A centrifuge's lid lock needs one part to hold pawl, solenoid and two switches in line. Datum: x = 0 in the pawl's middle plane, y = 0 on its pivot (rear positive), z = 0 on the base.

1. Pivot: 4 mm, along x, at z = 43, riveted in.
2. Solenoid: side at x = 11, M3 threads at y = −16, z = 10 and 22; 8 N.
3. Lid switch: side at x = 11, M2 screws at z = 50.4, y −4.05 and 2.45.
4. Lock switch: beyond x = 11, M2 screws at y = −10.3, z 18.55 and 25.05.
5. The pawl's 3 mm pin reaches past to that switch at y = 0.5, z = 25, and swings 3.3 mm rearward.
6. Base: M4 threads at x = 24.5, y −19 and −33.
7. The lid's tongue comes down to z = 58.5.
8. Lid pull: 50 N upward on the pivot at x = 0.

Drips occur. 3,000 a year.

All the parts mount on planes square to x, so a flat upright with one bent foot does the job. It is laser cut from 2 mm mild steel, bent with a 2 mm inside radius and zinc plated against drips. The small holes are drilled, and the switch holes tapped M2, where the screws engage nearly four turns.

The upright stands between x = 11 and 13. Solenoid, lid switch and pawl are on one face and the lock switch on the other. The rear edge is cut back to y = −3 between z = 15 and 30, which leaves the pawl's pin 2 mm at rest; it swings away from the edge. The top ends at z = 56, 2.5 mm below the tongue.

The foot is 27.5 mm long. The 50 N pull acts 24.5 mm to the side of its screws. Shared over the foot's length, less the two 4.5 mm holes, that makes 50 × 24.5 / 12.3 = 100 MPa. The pull also lies 19 mm behind the nearer screw, which loads the foot's rear end more, so a pull test must confirm it.

CAD program (build123d, mm):

```python
"""Lock bracket. Drawn where it stands in the centrifuge: the brief's datum is at x = -4.5, y = -113, z = 30 here, with the axes the same way."""

from build123d import *

UP = (Align.CENTER, Align.CENTER, Align.MIN)
SIDES = (-1, 1)
SKIRT_Z = 27
TONGUE_Y = -112
TONGUE_T = 2.8
TONGUE_Z = 88.5
BASE_T = 3
FLANGE_Z = SKIRT_Z + BASE_T
BRACKET_X = 6.5
LOCK_T = 2
PIVOT = (-113, 73)
PIVOT_D = 4
SOLENOID_Y = -129
SOLENOID_Z = 33
SOLENOID_H = 26
SOLENOID_SCREWS = [(SOLENOID_Y, SOLENOID_Z + SOLENOID_H / 2 + z * 6) for z in SIDES]
SWITCH_SIZE = (6.2, 12.8, 8)
SWITCH_HOLES = [(y * 3.25, -6.5) for y in SIDES]
BUTTON_Y = 3.2
BUTTON_FREE = 4.4
LID_PRESS, LOCK_PRESS, PAWL_PIN, PAWL_PIN_SIZE = 2.8, 1.6, (-112.5, 55), (3, 20)
LID_SWITCH_AT = Pos(BRACKET_X - SWITCH_SIZE[0] / 2, TONGUE_Y + TONGUE_T / 2 - BUTTON_Y, TONGUE_Z + LID_PRESS - BUTTON_FREE)
LOCK_SWITCH_AT = Pos(BRACKET_X + LOCK_T + SWITCH_SIZE[0] / 2, PAWL_PIN[0] - PAWL_PIN_SIZE[0] / 2 + LOCK_PRESS - BUTTON_FREE,
                     PAWL_PIN[1] - BUTTON_Y) * Rot(-90, 0, 180)
SWITCH_SCREWS = [tuple((place * Pos(0, *hole)).position)[1:] for place in (LID_SWITCH_AT, LOCK_SWITCH_AT) for hole in SWITCH_HOLES]
BRACKET_EDGE = [(-153, FLANGE_Z + 2 * LOCK_T), (-153, 42), (-122, 86), (-106.5, 86), (-106.5, 66), (-116, 60), (-116, 45), (-125.5, FLANGE_Z + 2 * LOCK_T)]
BRACKET_FOOT, BRACKET_SCREWS = 26, [(20, -132), (20, -146)]

(front, bend), (back, _) = BRACKET_EDGE[0], BRACKET_EDGE[-1]
with BuildPart() as bracket:
    with BuildSketch(Plane.YZ.offset(BRACKET_X)) as upright:
        Polygon(*BRACKET_EDGE[::-1], align=None)
        fillet(upright.vertices().group_by(Axis.Y)[-1], 2)
        for d, places in ((PIVOT_D + 0.1, [PIVOT]), (3.4, SOLENOID_SCREWS), (2, SWITCH_SCREWS)):
            with Locations(places):
                Circle(d / 2, mode=Mode.SUBTRACT)
    extrude(amount=LOCK_T)
    with BuildSketch(Plane.XZ.offset(-back)), Locations((BRACKET_X + 2 * LOCK_T, bend)):
        Circle(2 * LOCK_T)
        Circle(LOCK_T, mode=Mode.SUBTRACT)
        Rectangle(10, 10, align=Align.MAX, mode=Mode.INTERSECT)
        with Locations((0, -LOCK_T)):
            Rectangle(BRACKET_FOOT - BRACKET_X - 2 * LOCK_T, LOCK_T, align=(Align.MIN, Align.MAX))
    extrude(amount=back - front)
    with Locations([(x, y, FLANGE_Z) for x, y in BRACKET_SCREWS]):
        Cylinder(2.25, LOCK_T, align=UP, mode=Mode.SUBTRACT)

result = bracket.part
```
